Design the shelf that carries a robot's computer, network switch, fuse block and one converter, about 2 kg with cables. One a year, indoors.

Origin: the middle of the shelf's top, in the plane of the front posts' inner faces; y runs back. The rear posts' faces are at y = 168; these posts are put up after the shelf. M5 screws come through the posts at x = ±178, 17 mm below the top, front and rear. The posts' side walls stand at x = ±199.

The units have feet 2 mm thick, held by M4 screws from above at (155, 19), (155, 149), (−75, 65), (85, 65), (−140, 31.5), (−140, 136.5), (9, 137) and (99, 137). Cables need a 25 mm grommet hole at (−20, 142).

The tallest unit below ends 40 mm under your top face. Once the shelf is in, no spanner reaches underneath or behind the posts.

The load is small, so sag and access matter more than strength. A flat 3 mm sheet, 168 mm deep and held at its ends, would sag about 0.7 mm under 20 N in the middle of its 356 mm span.

Folding a lip down at front and rear cures that and also makes the faces that bolt to the posts. The lips are 28 mm deep. Two of them, counted alone, have 11,000 mm⁴ against the flat sheet's 378. They still end 12 mm above the tallest unit below.

The sheet is 3 mm 5052, laser-cut and bent twice to a channel. It is 384 mm wide and leaves 7 mm to each post's side wall.

Since no spanner fits later, every screw gets a pressed-in nut: 5.4 mm holes for the eight M4 and 6.4 mm holes for the four M5. All are pressed in on the bench, before the units go on.

The model, in FreeCAD:

```python
"""Upper shelf.

y starts at the front faces of the front posts, 3 mm ahead of the brief's origin: y here is the brief's y + 3.
"""

import math
import FreeCAD as App
import Part
from FreeCAD import Vector

CLINCH = {4: (5.4, 7.9), 5: (6.4, 8.7)}  # self-clinching nuts: hole, body
PORT = 25
DOWN = Vector(0, 0, -1)
PLUS_Y, MINUS_Y = Vector(0, 1, 0), Vector(0, -1, 0)
SIDES = (1, -1)


def at(x, y, angle=0):
    """A place on the shelf, turned about z."""
    return App.Placement(Vector(x, y, 0), App.Rotation(Vector(0, 0, 1), angle))


CAGE_W = 404
CAGE_SPAN = 171
CAGE_T = 3
CAGE_R = 4
FLANGE_HOLE_X = 24
SHELF_W, SHELF_LIP, LIP_HOLE = 384, 28, 17
BOLT_X = CAGE_W / 2 - FLANGE_HOLE_X
EAR = 10
shelf_front_bolts = [Vector(s * BOLT_X, 0, -LIP_HOLE) for s in SIDES]
shelf_rear_bolts = [Vector(s * BOLT_X, CAGE_SPAN + 2 * CAGE_T, -LIP_HOLE) for s in SIDES]
CONVERTER, CONVERTER_AT = (120, 60, 80, 2), at(155, 87, -90)
SWITCH, SWITCH_AT = (150, 90, 28, 5), at(5, 68)
COMPUTER, COMPUTER_AT = (95, 65, 30, 4), at(-140, 87, 90)
FUSE_BLOCK, FUSE_BLOCK_AT = (80, 36, 30, 5), at(54, 140)
SHELF_PORT = Vector(-20, 145, 0)


def ear_screws(size):
    return [Vector(s * (size[0] + EAR) / 2, 0, 0) for s in SIDES]


UPPER_UNITS = ((CONVERTER_AT, CONVERTER), (SWITCH_AT, SWITCH), (COMPUTER_AT, COMPUTER), (FUSE_BLOCK_AT, FUSE_BLOCK))
upper_unit_screws = [place.multVec(p) for place, size in UPPER_UNITS for p in ear_screws(size)]


def drill(points, way, d, depth):
    """Cutters for round holes that start at these points, all pointing one way."""
    return [Part.makeCylinder(d / 2, depth, p, way) for p in points]


BEND = CAGE_T + CAGE_R


def tray():
    """The bent sheet: its section across x, extruded over the width."""
    t, front, rear = CAGE_T, CAGE_T + BEND, CAGE_SPAN - BEND

    def point(y, z):
        return Vector(-SHELF_W / 2, y, z)

    def line(a, b):
        return Part.LineSegment(point(*a), point(*b)).toShape()

    def bend(y, side, radius):
        """A quarter arc from the lip up to the sheet."""
        k = radius * math.sqrt(0.5)
        return Part.Arc(
            point(y + side * radius, -BEND),
            point(y + side * k, -BEND + k),
            point(y, -BEND + radius),
        ).toShape()

    y0, y1 = front - BEND, rear + BEND
    section = Part.Wire([
        line((y0, -SHELF_LIP), (y0, -BEND)),
        bend(front, -1, BEND),
        line((front, 0), (rear, 0)),
        bend(rear, 1, BEND),
        line((y1, -BEND), (y1, -SHELF_LIP)),
        line((y1, -SHELF_LIP), (y1 - t, -SHELF_LIP)),
        line((y1 - t, -SHELF_LIP), (y1 - t, -BEND)),
        bend(rear, 1, CAGE_R),
        line((rear, -t), (front, -t)),
        bend(front, -1, CAGE_R),
        line((y0 + t, -BEND), (y0 + t, -SHELF_LIP)),
        line((y0 + t, -SHELF_LIP), (y0, -SHELF_LIP)),
    ])
    return Part.Face(section).extrude(Vector(SHELF_W, 0, 0))


def shelf(unit_screws, radius=3):
    """A tray with two lips that bolt to the uprights"""
    t = CAGE_T
    body = tray()
    lip_corners = [
        e for e in body.Edges
        if abs(e.CenterOfMass.z + SHELF_LIP) < 1e-4
        and abs(abs(e.CenterOfMass.x) - SHELF_W / 2) < 1e-4
    ]
    body = body.makeFillet(radius, lip_corners)
    holes = drill(shelf_front_bolts, PLUS_Y, CLINCH[5][0], 4 * t)
    holes += drill(shelf_rear_bolts, MINUS_Y, CLINCH[5][0], 4 * t)
    holes += drill(unit_screws, DOWN, CLINCH[4][0], t)
    holes += drill([SHELF_PORT], DOWN, PORT, t)
    return body.cut(holes)


result = shelf(upper_unit_screws)
Part.show(result)
```
